Datum: the underside of the base's deck, on the robot's turning axis, heights upward in mm. This tube leads the harness through a hollow gear unit and keeps the grease out of it.

- Deck: bore 88 H7, from 0 to 29; four M5 threads on a 107 circle in the underside.
- Gear unit: bore 92 above the deck; its input shaft turns round the tube.
- Lip seal for an 85 shaft, at 261 to 273, turning ±180° with the turret, at up to 100°/s.
- Harness: 48 across, gripped at 443 above. It hangs plumb and twists ±180°; the cable allows 360° a metre. Below the tube it bends away at a radius of 80, over a cover at −182.

The seal runs in grease and must last for years of hire. We build 300 robots a year.

The twist sets the length. At 360° a metre, 180° needs 500 mm of plumb harness, so the tube's mouth must lie at −57 or lower. The bend below takes 80 + 24 = 104 mm above the cover, so it can't lie under −78. I put it at −73, which gives 516 mm and 349° a metre.

The tube is turned from seamless 42CrMo4, since a seal that swings for years would groove soft steel. The track is hardened and ground to 85, with a 20° lead-in so that the lip slides on unhurt. It clears the gear unit by 3.5 mm all round.

In the deck a seat 0.07 over 88 is pressed in and holds the grease. A flange of 118 × 5 with four M5 screws stops the tube turning or creeping. Below it a skirt of 84 guides the harness. The bore is 76 throughout, and its mouth is rounded to 3 mm where the cables bend away.

CAD program (build123d, mm):

```python
"""Cable tube 1."""

import math
from collections import namedtuple
from build123d import *

FLOOR = Location()
STOCK = 4  # on the machined faces of castings
LEAD_IN = 1  # chamfer of seats and spigots
TUBE_PRESS = 0.07
POINT = 118  # of a drill
Size = namedtuple("Size", "pitch clear head socket sunk")  # ISO 4762; clearance to ISO 273
METRIC = {3: Size(0.5, 3.4, 5.5, 2.5, 6), 4: Size(0.7, 4.5, 7, 3, 8), 5: Size(0.8, 5.5, 8.5, 4, 10), 6: Size(1, 6.6, 10, 5, 11), 8: Size(1.25, 9, 13, 6, 15),
          10: Size(1.5, 11, 16, 8, 18), 12: Size(1.75, 13.5, 18, 10, 20), 16: Size(2, 17.5, 24, 14, 26), 24: Size(3, 26, 36, 19, 40)}
Holes = namedtuple("Holes", "face spots d depth tap tap_depth sink sink_d reamed pitch", defaults=(0, 0, 0, 0, False, 0))


def under(z, x=0, y=0):
    return Plane((x, y, z), (1, 0, 0), (0, 0, -1))


def polar(radius, angle):
    return radius * math.cos(math.radians(angle)), radius * math.sin(math.radians(angle))


def ring(circle, count, start=0):
    return [polar(circle / 2, start + 360 * k / count) for k in range(count)]


def tapped(face, spots, size, depth, through=False):
    """Blind holes are drilled two and a half pitches deeper than their thread."""
    pitch = METRIC[size].pitch
    return Holes(face, spots, round(size - pitch + 0.01, 1), depth + (3 * pitch + 1 if through else math.ceil(2.5 * pitch)), size, depth + (2 * pitch if through else 0))


def clear(face, spots, size, depth, sink=0):
    return Holes(face, spots, METRIC[size].clear, depth + 1, sink=sink, sink_d=METRIC[size].sunk if sink else 0)


def outline(*points):
    """A flat face through corners (x, y), or (x, y, radius) where they are rounded."""
    path = []
    for before, here, after in zip(points[-1:] + points[:-1], points, points[1:] + points[:1]):
        at = Vector(here[:2])
        if len(here) < 3 or not here[2]:
            path.append([at])
            continue
        a, b = (Vector(before[:2]) - at).normalized(), (Vector(after[:2]) - at).normalized()
        half = math.acos(a.dot(b)) / 2
        run = here[2] / math.tan(half)
        path.append([at + a * run, at + (a + b).normalized() * (here[2] / math.sin(half) - here[2]), at + b * run])
    edges = []
    for corner, following in zip(path, path[1:] + path[:1]):
        edges += [Edge.make_three_point_arc(*corner)] if len(corner) > 1 else []
        edges += [Edge.make_line(corner[-1], following[0])] if (following[0] - corner[-1]).length > 1e-6 else []
    face = Face(Wire(edges))
    return face if face.normal_at().Z > 0 else -face


def spun(face, *profile):
    """The solid that a profile of (radius, height) sweeps about the normal of a face."""
    return Solid.revolve(Plane(face.origin, face.x_dir, -face.y_dir) * outline(*profile), 360, Axis(face.origin, face.z_dir))


def turned(face, *profile, mode=Mode.ADD):
    add(spun(face, *profile), mode=mode)


def drill(*sets):
    """Cuts sets of holes, with their threads at the major diameter, counterbores and drill points."""
    for holes in sets:
        r, mouth = holes.d / 2, (holes.sink_d or holes.tap or holes.d) / 2
        step = holes.sink or holes.tap_depth
        wall = [(mouth, 0), (mouth, -step), (r, -step)] if step else [(r, 0)]
        tool = spun(Plane.XY, (0, 0), *wall, (r, -holes.depth), (0, -holes.depth - r / math.tan(math.radians(POINT / 2))))
        add([place * tool for place in places(holes)], mode=Mode.SUBTRACT)


def machine(*seats):
    """Cuts round seats. A bore has a lead-in at its mouth, which lies a cut's depth under the raw face."""
    for seat in seats:
        r, mouth = seat.d / 2, seat.height - STOCK
        wall = [(r, mouth - LEAD_IN), (r + LEAD_IN, mouth), (r + LEAD_IN, seat.height)] if seat.bore else [(r, seat.height)]
        turned(seat.face, (0, 0), (r, 0), *wall, (0, seat.height), mode=Mode.SUBTRACT)


def places(holes, frame=FLOOR, sunk=False):
    """Where each hole's mouth lies, or the floor of its counterbore."""
    return [frame * holes.face.location * Pos(x, y, -holes.sink * sunk) for x, y in holes.spots]


BASE_TOP = 228
BASE_DECK = 35
TUBE_1_D, TUBE_1_RUN, TUBE_1_BORE, TUBE_1_FLANGE = 88, 85, 76, 118
SKIRT_D, MOUTH_Z, MOUTH_R = 84, 120, 3  # under its flange the cable tube goes on as a skirt, which keeps the harness on axis 1 down to a rounded mouth
CARRIER_RECESS = 6
DECK_UNDER = under(BASE_TOP - BASE_DECK)
TUBE_1_TAPS = tapped(DECK_UNDER, ring(TUBE_1_FLANGE - 11, 4, 0), 5, 10)
SEAL_1_TOP = 466


def chamfered(*steps, edge=0.5):
    """A turned profile from (radius, height) corners; those with a third number get a chamfer that wide, or the usual one if it is 0."""
    profile = []
    for before, here, after in zip(steps[-1:] + steps[:-1], steps, steps[1:] + steps[:1]):
        at = Vector(here[:2])
        profile += [here] if len(here) < 3 else [tuple(round(v, 4) for v in tuple(at + (Vector(p[:2]) - at).normalized() * (here[2] or edge))[:2]) for p in (before, after)]
    return profile


def lathe_piece(profile, *holes, seats=()):
    with BuildPart() as piece:
        turned(Plane.XY, *profile)
        machine(*seats)
        drill(*holes)
    return piece.part


SLEEVE_FLANGE, SEAL_LEAD_IN = 5, (2.25, 6.2)  # 20 degrees, to DIN 3760


def sleeve(bore, run, seat, flange, seat_length, length):
    """A cable tube: a flange that is screwed down, a press seat that keeps the grease in, and a long run, hard and ground, for the lip seal."""
    return chamfered((bore / 2, -SLEEVE_FLANGE, 1.5), (flange / 2, -SLEEVE_FLANGE, 0), (flange / 2, 0), ((seat + TUBE_PRESS) / 2, 0), ((seat + TUBE_PRESS) / 2, seat_length - 3), (run / 2, seat_length),
                     (run / 2, length - SEAL_LEAD_IN[1]), (run / 2 - SEAL_LEAD_IN[0], length), (bore / 2, length, 1))


SKIRT_END = MOUTH_Z - BASE_TOP + BASE_DECK
SKIRT = [(TUBE_1_BORE / 2, SKIRT_END, MOUTH_R), (SKIRT_D / 2 - 0.5, SKIRT_END), (SKIRT_D / 2, SKIRT_END + 0.5), (SKIRT_D / 2, -SLEEVE_FLANGE)]
TUBE_1_PROFILE = SKIRT + sleeve(TUBE_1_BORE, TUBE_1_RUN, TUBE_1_D, TUBE_1_FLANGE, BASE_DECK - CARRIER_RECESS, SEAL_1_TOP - BASE_TOP + BASE_DECK)[2:]
TUBE_1_BOLTS = clear(under(-SLEEVE_FLANGE), TUBE_1_TAPS.spots, 5, SLEEVE_FLANGE)

result = lathe_piece(TUBE_1_PROFILE, TUBE_1_BOLTS)
```
